Job: the middle piece of a lamp's elbow, on the end of the upper arm, gripped between two barrels of the lower arm with 460 N. Pivot along z, arm along x, z = 0 at the arm's centreline.

- Friction washers 10 × 14 × 1 bear at z = 6 and z = −6.
- From +z comes a hollow spindle: journal 9.94 mm down to z = −4.6, then a 5.9 mm pivot right through.
- On the −z side the far barrel starts at z = −7, with a centring recess 10.2 mm wide and 2.6 deep.
- In that barrel sits a 2.5 mm stop pin, 4.75 from the axis, starting at z = −7.3. Seen from +z it must travel from in line with the arm to 150 degrees clockwise, and stop at both ends.
- The arm tube is 7 × 1. A 4.5 mm wire sleeve passes from it into the spindle.

The joint slips at 1.25 N m. We need 20,000 a year.

Bearing, tube socket and end stops all fit in one turned piece of free-cutting steel. The body is 16 mm across and 12 long, which leaves 3 mm of wall round the 10 mm bearing bore. That bore is 11 mm deep, so the journal's end stays 0.4 mm clear of its floor; a 6.2 mm hole carries on for the pivot.

The tube is brazed into a 7.1 mm socket that stops 5.2 mm from the axis, just short of the bearing. A 6 mm hole leads the wires on.

On the far side a 9.9 mm spigot, 3.3 long, centres the washer and the far barrel. The stop notch is milled 2.6 mm deep in its end, over the 150 degrees plus the pin's width. It is open to the bore, so a cutter can run through freely. The pin overlaps the spigot by 2 mm. Nickel plate is kept off the bearing.

CAD program (CadQuery, mm):

```python
"""Elbow barrel."""

from math import cos, radians, sin
import cadquery as cq

WIRE_WAY = 6
TUBE_D = 7
BEND_STOPS = (0, 150)
CENTRE_D = 16
CENTRE_L = 12
EDGE = 0.4
JOURNAL_D = 10
BEARING_DEPTH = 11
CENTRE_SOCKET_R = 5.2
BRAZE_GAP = 0.1
PIVOT_D = 5.9
SPIGOT_D = 9.9
SPIGOT_H = 3.3
SLACK = 0.3
PIN_D = 2.5
NOTCH_DEPTH = 2.6


def polar(r, angle):
    return (r * cos(radians(angle)), r * sin(radians(angle)))


ELBOW_NOTCH = [-a for a in reversed(BEND_STOPS)]


def drilled(d, start, end):
    """What a 118 degree drill takes out along the x axis, from x = start in to x = end."""
    return (
        cq.Workplane("XY")
        .polyline([(start, 0), (end - 0.3 * d, 0), (end, d / 2), (start, d / 2)])
        .close()
        .revolve(360, (0, 0), (1, 0))
    )


def sector(start, end):
    return [(0, 0)] + [polar(20, start + (end - start) * k / 2) for k in range(3)]


def socket(tube_d, radius, end):
    """What is drilled into a barrel for a tube that stops at x = end."""
    return drilled(tube_d + BRAZE_GAP, radius, end).union(drilled(WIRE_WAY, radius, WIRE_WAY / 3))


end = -CENTRE_L / 2 - SPIGOT_H
barrel = (
    cq.Workplane("XY")
    .cylinder(CENTRE_L, CENTRE_D / 2)
    .edges("%CIRCLE")
    .chamfer(EDGE)
    .faces("<Z")
    .workplane()
    .circle(SPIGOT_D / 2)
    .extrude(SPIGOT_H)
    .faces(">Z")
    .workplane()
    .cboreHole(PIVOT_D + SLACK, JOURNAL_D, BEARING_DEPTH)
    .cut(socket(TUBE_D, CENTRE_D / 2, CENTRE_SOCKET_R))
)

# the stop pin runs in this notch, which is open to the bore
floor = cq.Workplane("XY", origin=(0, 0, end))
notch = floor.polyline(sector(*ELBOW_NOTCH)).close().extrude(NOTCH_DEPTH)
for stop in ELBOW_NOTCH:
    notch = notch.union(
        floor.transformed(rotate=(0, 0, stop))
        .rect(SPIGOT_D, PIN_D, centered=(False, True))
        .extrude(NOTCH_DEPTH)
    )

result = barrel.cut(notch)
```
